We need the platform that carries a rover wheel's steering head. Take the steering axis as origin, x toward the rover's end, y inboard, and the seat's height as zero.

The head stands on the platform with an 82 mm round foot and a 56 mm spigot that reaches 6 mm down. Four M4 screws come down through it on a 72 mm circle, the first at 70° from x, and end 5 mm below the seat. An upright back plate has its face at y = 78, and an upright gusset has its face at x = 50; the platform joins both. Below, the turning fork begins 12 mm under the seat.

The wheel pushes up with 300 N on the axis, and a stone may strike it with 250 N fore and aft at the ground, 310 mm below. Outdoor use, eight a year.

The shape is flat and only eight are needed, so it is laser-cut from 6 mm 6061-T6 plate and welded to the back plate and gusset. At the back edge, 106 mm wide, the wheel's 300 N at 78 mm makes 23 N m, or 37 MPa in the plate alone. The stone's 250 N twists it with 78 N m, about 60 MPa of shear. The gusset relieves both. Six millimetres also leaves 6 mm of air above the fork.

The spigot's hole is 56.3 mm. The four M4 holes are tapped right in the plate, which gives the screws 5 mm of thread and needs no nuts above the turning fork. They are left out of the laser's cut, and drilled 3.3 mm and tapped after welding, so that heat can't pull the pattern out of place.

Two edges stay straight because they are weld seams, at x = 50 and y = 78. The free outboard corner is rounded at 44 mm, since nothing stands on it.

CAD program (OpenSCAD, mm):

```openscad
// Shelf. x points to the rover's end and y inboard; z = 0 is the plate's middle, 3 mm below the seat.

$fn = 96;

PLATE = 6;
WHEEL_Y = 310;
ARM_Y = 232;  // the back plate's face, from the rover's middle like WHEEL_Y
SHELF_BACK = WHEEL_Y - ARM_Y;  // to the back plate
SHELF_FRONT = 58;
SHELF_FREE = 56;
SHELF_END = 50;
SHELF_R = 44;
STEER_SPIGOT_D = 56;
STEER_PCD = 72;
CAP_TURN = 25;

// Children around a bolt circle.
module circle_of(pcd, count, first = 0) {
    for (k = [0 : count - 1])
        rotate(first + 360 * k / count)
            translate([pcd / 2, 0])
                children();
}

module outline() {
    hull() {
        intersection() {
            translate([SHELF_R - SHELF_FREE, SHELF_R - SHELF_FRONT])
                circle(SHELF_R, $fn = 192);
            translate([-SHELF_FREE, -SHELF_FRONT])
                square(SHELF_R);
        }
        translate([-SHELF_FREE, SHELF_R - SHELF_FRONT])
            square([SHELF_FREE + SHELF_END, SHELF_BACK + SHELF_FRONT - SHELF_R]);
        translate([SHELF_R - SHELF_FREE, -SHELF_FRONT])
            square([SHELF_END + SHELF_FREE - SHELF_R, SHELF_BACK + SHELF_FRONT]);
    }
}

linear_extrude(PLATE, center = true)
    difference() {
        outline();
        circle(d = STEER_SPIGOT_D + 0.3, $fn = 192);
        circle_of(STEER_PCD, 4, 45 + CAP_TURN)
            circle(d = 4);
    }
```
